This is the tool at the end of a lunar arm, for digging and for testing the soil's strength. With the scoop level, the ground is z = 0 and the cutting edge x = 0.
- Takes samples of at least 50 cm³.
- Has two flat faces to press into soil, one about twice the other's area, and a ridge to drag through it.
- Hangs from a stem's foot, 20 x 27 mm and 3 mm thick, centred on x = 20, z = 31 and sloping down 6° toward the back. The foot has four 2.9 mm holes, 11 x 21 mm apart.
- Works with 40 N in any direction; a snag can reach 312 N.
- Abrasive dust at -173 °C. One a year.

One scoop a year is milled from a block of titanium grade 2, which stays tough in the cold.

The sole is the large pressing face, 75 mm long and about 54 wide. The back plate, 39 mm high and about 50 wide, is the small one, so the areas are about 2 to 1. With 40 N they press with some 10 and 20 kPa. The sole runs 4 mm on behind the back plate as a thin lip; that is the ridge.

The hood holds about 70 cm³. Walls and sole are 2 mm, the roof 3 mm so that M2.5 threads for the foot have some depth. The sides lean in by 6°. A bevel 6.6 mm long thins the sole to about 0.35 mm at the cutting edge.

The inside is cut from the mouth. For the first 18 mm the corners are tight, with radii of 4.1 and 3.1 mm. Deeper in they are 8.1 mm, so a stout 16 mm cutter reaches the back.

The model, in FreeCAD:

```python
"""Scoop. Blade, sole (pressing face 1), back plate (pressing face 2, half the area) and grouser."""

import math
import FreeCAD as App
import Part
from FreeCAD import Vector

FOOT_SCREWS = (11, 21)
SCOOP_L, SCOOP_W, SCOOP_H, SCOOP_BACK_H, SCOOP_SLOPE, SCOOP_DRAFT = 75, 55, 32, 39, 6, 6
SCOOP_WALL, SCOOP_ROOF, SCOOP_RAKE, GROUSER, FOOT_AT = 2, 3, 8, 4, 20


def corners(size):
    return [(i * size[0] / 2, j * size[1] / 2) for i in (-1, 1) for j in (-1, 1)]


def prism(points, direction):
    return Part.Face(Part.makePolygon(points + points[:1])).extrude(direction)


ROOF = App.Placement(Vector(SCOOP_RAKE, 0, SCOOP_H), App.Rotation(Vector(0, 1, 0), SCOOP_SLOPE))
SCOOP_FOOT = ROOF * App.Placement(Vector(FOOT_AT - SCOOP_RAKE, 0, 0), App.Rotation())
SCOOP_DEPTH = 66  # along the roof, to the back plate


def hood(at, length, inset, top, radius):
    """A drafted prism along the roof, with its two top edges rounded."""
    def half(depth):
        return SCOOP_W / 2 - inset - (SCOOP_H + 2 - depth) * math.tan(math.radians(SCOOP_DRAFT))

    body = prism([Vector(at, -half(50), -50), Vector(at, half(50), -50),
                  Vector(at, half(top), -top), Vector(at, -half(top), -top)], Vector(length, 0, 0))
    edges = [e for e in body.Edges
             if abs(e.CenterOfMass.z + top) < 0.01 and abs(e.CenterOfMass.y) > 5]
    return body.makeFillet(radius, edges).transformed(ROOF.toMatrix())


def scoop_room(depth, top_radius, floor_radius):
    above_floor = Part.makeBox(200, 100, 100, Vector(-60, -50, SCOOP_WALL))
    room = hood(-20, depth + 20, SCOOP_WALL, SCOOP_ROOF, top_radius).common(above_floor)
    edges = [e for e in room.Edges
             if abs(e.CenterOfMass.z - SCOOP_WALL) < 0.01 and abs(e.CenterOfMass.y) > 5]
    return room.makeFillet(floor_radius, edges)


scoop = hood(-20, SCOOP_DEPTH + 20, 0, 0, 6)
scoop = scoop.fuse(hood(SCOOP_DEPTH, 30, -0.5, -20, 1)).removeSplitter()

side = [(0, 0), (SCOOP_L + GROUSER, 0), (SCOOP_L + GROUSER, 1), (SCOOP_L, 3), (SCOOP_L + 1.5, SCOOP_BACK_H), (SCOOP_RAKE * SCOOP_BACK_H / SCOOP_H, SCOOP_BACK_H)]
profile = prism([Vector(x, -SCOOP_W, z) for x, z in side], Vector(0, 2 * SCOOP_W, 0))
inner_corner = Vector(side[3][0], 0, side[3][1])
profile = profile.makeFillet(4.2, [e for e in profile.Edges if e.CenterOfMass.distanceToPoint(inner_corner) < 0.01])
scoop = scoop.common(profile)

# milled from the mouth, it has round corners inside
scoop = scoop.cut(scoop_room(18, 4.1, 3.1))
scoop = scoop.cut(scoop_room(SCOOP_DEPTH - 1, 8.1, 8.1))

# the blade's bevel
bevel_w = SCOOP_W - 12
bevel = [(-1, 0.1), (6.6, SCOOP_WALL + 0.02), (6.6, 6), (-1, 6)]
scoop = scoop.cut(prism([Vector(x, -bevel_w / 2, z) for x, z in bevel], Vector(0, bevel_w, 0)))

# tapped holes: the thread at its major diameter
for x, y in corners(FOOT_SCREWS):
    hole = Part.makeCylinder(2.5 / 2, SCOOP_ROOF + 2, Vector(x, y, -SCOOP_ROOF - 1))
    scoop = scoop.cut(hole.transformed(SCOOP_FOOT.toMatrix()))

result = scoop.removeSplitter()
Part.show(result)
```
